Design the link that stops a cabinet door at 90°. It works between two shoulder screws, one in the door and one in the cabinet's floor. Each has an 8 mm shoulder, 5 mm long, and a 13 mm head, and both shoulders start at the same height.

Positions are from the hinge axis, seen from above with the door's front toward you. With the door shut, the door's screw is 218 mm left and 9 mm in front. The floor's screw stays 207 mm left and 39 mm behind. The cabinet's back wall is 364 mm behind the axis.

The door is hung and lifted off while 5° open, with the link already on it. The link must then pass over the head of the floor's screw.

Someone leaning on the open door's edge pulls the link with 660 N. It slides at every opening, indoors. 200 a year.

The distance between the screws grows from 49 mm with the door shut to 335.7 mm at 90°. A flat link that pivots on the door and slides on the floor's screw covers that, and the end of its slot is the stop.

I cut it by laser from 4 mm stainless 304. It needs no coating, which the sliding screw would scrape off. On a 5 mm shoulder it has 1 mm of play and turns freely.

The pivot hole and slot are 8.5 mm wide for the 8 mm shoulders. With the door shut the slot still has 4 mm to spare, so only the far end ever stops the door. At 5° the screws are 67.6 mm apart. There the slot widens to a 15 mm keyhole, which passes the 13 mm head.

The keyhole sets the 24 mm width. It leaves 4.5 mm on each side, 36 mm² in all, and 660 / 36 = 18 MPa. Beyond the slot's end there are 8 mm of metal. Shut, the link ends about 34 mm short of the back wall.

CAD program (build123d, mm):

```python
"""Stay. The far end of its slot stops the door; the keyhole passes the screw's head when the door is lifted off.

The link's pivot hole is centred on the origin, its slot runs along +x and its underside lies on z = 0.
The positions of screws and hinge below are those in the cabinet: x to the right from its middle, y to the back from its open front,
z up from the foot of its stand.
"""

from build123d import *

WIDE = 600
T = 3
BASE = 700  # height of the stand
HINGE_X = WIDE / 2 - 13
HINGE_Y = -17
SWING = 90
STAY_BLOCK = (50, 25, 30)
STAY_W = 24
STAY_T = 4
STAY_SLOT = 8.5
KEYHOLE = 15
SHOULDER = 8
STAY_Z = BASE + T + STAY_BLOCK[2]
STAY_PIVOT, STAY_PIN, HINGE = Vector(69, -26, STAY_Z), Vector(80, 22, STAY_Z), Axis((HINGE_X, HINGE_Y, 0), (0, 0, 1))
AJAR = 5  # degrees open, where the door is hung and lifted off
STAY_L, KEYHOLE_X = [(STAY_PIN - (STAY_PIVOT - HINGE.position).rotate(Axis.Z, a) - HINGE.position).length for a in (SWING, AJAR)]
CUT = Mode.SUBTRACT

near, far = (STAY_PIN - STAY_PIVOT).length - SHOULDER / 2, STAY_L - (STAY_SLOT - SHOULDER) / 2
with BuildPart() as stay:
    with BuildSketch():
        SlotCenterPoint((STAY_L / 2, 0), (0, 0), STAY_W)
        Circle(STAY_SLOT / 2, mode=CUT)
        SlotCenterPoint(((near + far) / 2, 0), (near, 0), STAY_SLOT, mode=CUT)
        with Locations((KEYHOLE_X, 0)):
            Circle(KEYHOLE / 2, mode=CUT)
    extrude(amount=STAY_T)

result = stay.part
```
